- Needed: 700,000 a year, 14 in each toy car, to join a half-thick plate to a full-thick block by hand.
- Datum: the joint face between the two.
- Plate side: a 4.9 mm hole from 0.05 to 3.95 mm.
- Block side: a 4.9 mm hole from 0.1 to 7.9 mm. For 6 of the 14 pins the block is the motor hub's shell, whose hole ends at 7.1 mm in free room.
- Both holes are counterbored to 6.2 mm, 0.8 mm deep, at each end, the shell's only at the joint. Holes widen by up to 0.11 mm toward the counterbores, the shell's by 0.22 mm.
- Other parts begin 4.1 mm from the datum beyond the plate, and 8.1 mm from it beyond the block; the pin must stay clear of them.
- A child must seat it with 25 N at most. A pull of less than 20 N must not free it.
- It must not rattle, and has to survive hundreds of rebuilds.

The pin has to snap into two blocks of unequal depth, so its ends are 3.95 and 7.95 mm long, each 0.15 mm short of the parts beyond. A 5.9 mm collar, 0.75 mm to each side, sits in the counterbores at the joint.

Acetal springs many times without tiring and slides well in the hole. Each end is bored 3.1 mm and slotted 1.5 mm wide. A lip 0.3 mm high stands proud only across the slot, so closing the slot draws it in. It opens again in the far counterbore, or behind the hole in the hub's shell.

The short end is the problem: arms of under 4 mm would be too stiff. Its slot therefore runs on through the collar and is 5.6 mm long. The other slot is 5.3 mm, which leaves a 1 mm bridge between them. Two ribs, 4.94 mm over, take up the play in the plate and in a plain block. In the hub's shell they do not: they press only over the hole's last 1.1 mm, and at the joint, where it is 5.12 mm wide, 0.18 mm is left, so the pin can rock and rattle. The shell's hole must be narrowest in its middle, as the other blocks' holes are.

The pin is injection moulded, with the gate on a flat of the collar, so that its stub stays inside the counterbore. Seating and pull-out forces are still to be tested.

CAD program (CadQuery, mm):

```python
"""Short pin. The slot of its short end runs on through the collar, so that the arms are long enough to spring."""

from math import radians, tan
import cadquery as cq

PITCH = 8
END_PLAY = 0.1  # a block ends this far inside its cell of the grid
FINE_DRAFT = 0.6  # on long flat walls and on core pins
PIN_D = 4.8
PIN_BORE = 3.1
PIN_COLLAR_D = 5.9
PIN_COLLAR_H = 0.75  # to each side of the joint face
PIN_GATE_FLAT = 2.55  # from the axis, on the collar: the gate's stub stays clear of the counterbore
PIN_LIP = (0.3, 0.3, 0.6)  # height, ramp out, ramp in: meant for a push of 10 to 25 N to seat a pin, and a pull of 20 to 45 N to free it
PIN_SLOT_W = 1.5
SHORT_PIN_SLOT_L = (5.6, 5.3)  # from its short and from its long end
PIN_RIB_D = 4.94  # over the two friction ribs
PIN_RIB_W = 0.6
PRESS = 0.04


def pin_tip(cells):
    return cells * PITCH - END_PLAY / 2


def barb(crest):
    """Ramps in and out."""
    height, ramp_out, ramp_in = PIN_LIP
    foot = PIN_D / 2 - height - PRESS / 2
    return (
        cq.Workplane("XY")
        .polyline([(crest - ramp_out, 0), (crest + ramp_in, 0), (crest + ramp_in, foot), (crest, PIN_D / 2), (crest - ramp_out, foot)])
        .close()
        .revolve(360, (0, 0, 0), (1, 0, 0))
    )


def pin_slot(start, end):
    return (
        cq.Workplane("XY")
        .center((start + end) / 2, 0)
        .slot2D(end - start, PIN_SLOT_W)
        .extrude(PIN_D, both=True)
    )


def pin_bore(cells):
    tip = pin_tip(cells)
    return (
        cq.Workplane("XY")
        .polyline([(0, 0), (tip, 0), (tip, PIN_BORE / 2), (0, PIN_BORE / 2 - tip * tan(radians(FINE_DRAFT)))])
        .close()
        .revolve(360, (0, 0, 0), (1, 0, 0))
    )


def pin_end(cells):
    """A pin's half from the middle of its collar along +x: friction ribs and a lip."""
    tip = pin_tip(cells)
    crest = tip - PIN_LIP[2]
    ribs = (
        cq.Workplane("YZ")
        .circle(PIN_RIB_D / 2)
        .extrude(crest)
        .intersect(cq.Workplane("YZ").rect(PIN_COLLAR_D, PIN_RIB_W).extrude(crest))
    )
    end = (
        cq.Workplane("YZ")
        .circle(PIN_D / 2)
        .extrude(tip)
        .union(cq.Workplane("YZ").circle(PIN_COLLAR_D / 2).extrude(PIN_COLLAR_H))
        .union(ribs)
    )
    # The barbs stand proud only across the slot, so that closing the slot draws them in.
    for side in (1, -1):
        end = end.union(barb(crest).translate((0, side * PIN_LIP[0], 0)))
    return end.cut(pin_bore(cells))


def gate_flat():
    """What is taken off a pin's collar where its gate lies."""
    return cq.Workplane("XY").box(
        4 * PIN_COLLAR_H, PIN_COLLAR_D - PIN_GATE_FLAT, 2 * PIN_D
    ).translate((0, (PIN_GATE_FLAT + PIN_COLLAR_D) / 2, 0))


short, long = SHORT_PIN_SLOT_L
result = (
    pin_end(1)
    .union(pin_end(0.5).rotate((0, 0, 0), (0, 0, 1), 180))
    .cut(pin_slot(pin_tip(1) - long, pin_tip(1) + PITCH))
    .cut(pin_slot(-PITCH, short - pin_tip(0.5)))
    .cut(gate_flat())
)
```
